- Job: carries one hub-motor wheel of a delivery robot and lets it follow the floor.
- Datum: pivot axis, at the middle of the arm's width; distances run back and up.
- Pivot: 10 mm pin in two flanged bushes, 12 mm outside, flanges 1 mm thick, between cheeks 33 mm apart.
- Axle: 110 back, 26 up; 16 mm round with flats 14 apart, lying level. A cap 30 wide and 48 long clamps it from below with four M6 screws on a 16 × 28 pattern.
- Spring seat: 177 back, its flange resting 19 up; its spigot is 22 mm across and 5.5 long. A fixed upright 10 mm rod passes through it.
- A rubber stop, 25 mm across, has its top 9 below the pivot and ends the downward swing.
- Swing 5.7 degrees each way.
- Load: 226 N at the wheel, 45 mm outboard; 12 N m of motor torque.
- The turning wheel begins 18.5 mm outboard of the middle.
- 3,000 a year.

The arm has to pass over the axle and come down again to the spring, a cranked shape that wastes much of a milled block. At 3,000 a year I forge it in 6061 and mill only the seats and bores. The dies part at mid-width, the sides have 3 degrees of draft, and the axle and spring seats carry 1.8 mm of stock.

It is 30 mm wide, which leaves room for the bush flanges between the cheeks. The arch is 20 mm thick over the axle's upper flat, so the M6 cap screws find deep threads. The flat face takes the motor torque.

At the tail, a 22 mm bore, 6 deep, locates the spring seat and leaves its flange resting on the rim. Below it the bore is 18 mm. The rod moves about 2.2 mm off centre there as the arm swings, and has 4 mm. The tail's underside is 9 above the pivot, so it meets the rubber after 18 mm.

CAD program (CadQuery, mm):

```python
"""Swing arm. The pivot is the x axis; the arm runs along y."""

import cadquery as cq

CHASSIS_Z = (37, 45)
WHEEL_R = 85
AXLE_FLATS = 14
CLEVIS_T = 3
ARM_WIDE = 30
ARM_NOSE = 10
ARM_TO_AXLE = 110
ARM_TO_SPRING = 177
BUSH_D = 12
PIVOT_Z = CHASSIS_Z[1] + CLEVIS_T + 1 + ARM_NOSE  # low, so that braking takes little load off the tyre
ARM_UNDER = WHEEL_R + AXLE_FLATS / 2
ARM_TOP, TAIL_Z = ARM_UNDER + 20, (68, 78)  # the arm arches over the axle; its tail carries the spring
ARM_DRAFT, ARM_STOCK = 3, 1.8  # a drop forging, with stock on its seats
CAP_SIZE = (ARM_WIDE, 48, 30)
CAP_SCREWS = (16, 28)
SPRING_D = 38
SEAT_D = SPRING_D
SEAT_BORE = 18
SEAT_PILOT = (22, 6)


def outline(points):
    """A sketch through (x, y, corner radius)."""
    corners = [(x, y) for x, y, _ in points]
    sketch = cq.Sketch().polygon(corners + corners[:1])
    for x, y, r in points:
        sketch.reset().vertices(cq.selectors.NearestToPointSelector((x, y, 0))).fillet(r)
    return sketch.reset()


def mouths(diameter, length, size=0.5):
    """A bore along the x axis, chamfered at both ends."""
    r, half = diameter / 2, length / 2
    return (
        cq.Workplane("XY")
        .polyline([(-half, 0), (-half, r + size), (-half + size, r), (half - size, r), (half, r + size), (half, 0)])
        .close()
        .revolve(360, (0, 0, 0), (1, 0, 0))
    )


def arm_forging():
    """The swing arm as forged, from its pivot: nose, arch over the axle cap, tail. The dies part at x = 0."""
    under, top, low, high = (z - PIVOT_Z for z in (ARM_UNDER - ARM_STOCK, ARM_TOP, TAIL_Z[0], TAIL_Z[1] + ARM_STOCK))
    front, back, end = ARM_TO_AXLE - CAP_SIZE[1] / 2, ARM_TO_AXLE + CAP_SIZE[1] / 2, ARM_TO_SPRING + SEAT_D / 2 - 2
    side = outline([(-ARM_NOSE, -ARM_NOSE, 9.5), (4, -ARM_NOSE, 10), (front - 5, under, 8), (back + 7, under, 5), (back + 7, low, 4), (end, low, 3), (end, high, 3),
                    (back + 18, high, 7), (back + 12, top, 6), (front - 9, top, 12), (-ARM_NOSE, 6, 9.5)])
    return (
        cq.Workplane("YZ")
        .placeSketch(side)
        .extrude(ARM_WIDE / 2, taper=ARM_DRAFT)
        .faces(">X")
        .edges()
        .fillet(1.5)
        .mirror("YZ", union=True)
    )


(pilot, deep), high = SEAT_PILOT, TAIL_Z[1] - TAIL_Z[0]

# milled seats for the axle and the spring
axle_seat = (
    cq.Workplane("XY", origin=(0, ARM_TO_AXLE, ARM_UNDER - PIVOT_Z))
    .rect(2 * ARM_WIDE, CAP_SIZE[1] + 2)
    .extrude(-2 * ARM_STOCK)
)
spring_seat = (
    cq.Workplane("XY", origin=(0, ARM_TO_SPRING, TAIL_Z[1] - PIVOT_Z))
    .rect(2 * ARM_WIDE, SEAT_D + 1)
    .extrude(2 * ARM_STOCK)
)

cap_holes = (
    cq.Workplane("XY", origin=(0, ARM_TO_AXLE, ARM_TOP - PIVOT_Z))
    .rarray(*CAP_SCREWS, 2, 2)
    .circle(6 / 2)
    .extrude(ARM_TOP - ARM_UNDER, both=True)
)

# a stepped bore: its rim carries the spring seat, its underside meets the droop stop
spring_bore = (
    cq.Workplane("XZ", origin=(0, ARM_TO_SPRING, TAIL_Z[1] - PIVOT_Z))
    .polyline([(0, 0), (pilot / 2 + 0.5, 0), (pilot / 2, -0.5), (pilot / 2, -deep), (SEAT_BORE / 2, -deep), (SEAT_BORE / 2, -high), (0, -high)])
    .close()
    .revolve(360, (0, 0, 0), (0, 1, 0))
)

result = (
    arm_forging()
    .cut(axle_seat)
    .cut(spring_seat)
    .cut(mouths(BUSH_D, ARM_WIDE))
    .cut(cap_holes)
    .cut(spring_bore)
)
```
